This plate carries sixteen magnets of a linear motor's track and closes the magnetic circuit behind them. Each magnet is 60 × 10 × 3.5 mm, with about 1 T at its face; they lie across the plate at 12 mm pitch, turned 4° in plan, poles alternating, with their backs 4 mm above the seat. From the plate's middle, the seat is 80.4 mm wide and has M4 threads at x ±35.5, y ±24 and ±72, and one 4 mm dowel at x −35.5, y 0; the joints with neighbouring plates lie 96 mm either side of the middle. A passing coil lifts the plate with up to 1,750 N. Production takes 600 a year, for dry indoor use.

The back iron must carry half of each magnet's flux: 1 T × 5 mm / 4 mm = 1.3 T, which mild steel takes without saturating. S235 is laser-cut, drilled and then ground on both faces, because its thickness goes straight into the motor's air gap. Nickel plating keeps rust from under the bonded magnets.

The plate is 80 mm wide and 191.7 mm long, which leaves 0.3 mm between neighbours. Its ends lean by the same 4° as the magnets. With square ends the corners of the last magnets would jut out about 1 mm and foul the next plate.

Eight 4.5 mm holes share the lift at about 220 N a screw. The single dowel hole sits on one side only, so the plate can't be turned end for end, which would put two like poles side by side at the joint.

CAD program (CadQuery, mm):

```python
"""Short magnet yoke."""

import math
import cadquery as cq

CLEAR = {2: 2.4, 3: 3.4, 4: 4.5, 5: 5.5, 6: 6.6, 8: 9}  # clearance holes by thread
DOWEL_FIT = 0.02  # the dowel hole is reamed so much over size, so that the plate lifts off its dowel
SKEW = 4
YOKE_W = 80
YOKE_T = 4
YOKE_SHORT = 192
YOKE_GAP = 0.3
YOKE_SCREW_X = 35.5
YOKE_SCREW_PITCH = 48
YOKE_DOWEL = 4


def skewed_outline(width, length):
    """A magnet plate's outline: its ends follow the skew of the magnets."""
    lean, w, half = width / 2 * math.tan(math.radians(SKEW)), width / 2, length / 2
    return [(-w, -half - lean), (w, -half + lean), (w, half + lean), (-w, half - lean)]


length = YOKE_SHORT

yoke = (
    cq.Workplane("XY")
    .polyline(skewed_outline(YOKE_W, length - YOKE_GAP))
    .close()
    .extrude(YOKE_T)
    .edges("|Z")
    .fillet(1)
    .faces(">Z")
    .workplane(origin=(0, 0, 0))
    .rarray(2 * YOKE_SCREW_X, YOKE_SCREW_PITCH, 2, length // YOKE_SCREW_PITCH)
    .hole(CLEAR[4])
    .pushPoints([(-YOKE_SCREW_X, 0)])
    .hole(YOKE_DOWEL + DOWEL_FIT)
)

result = yoke
```
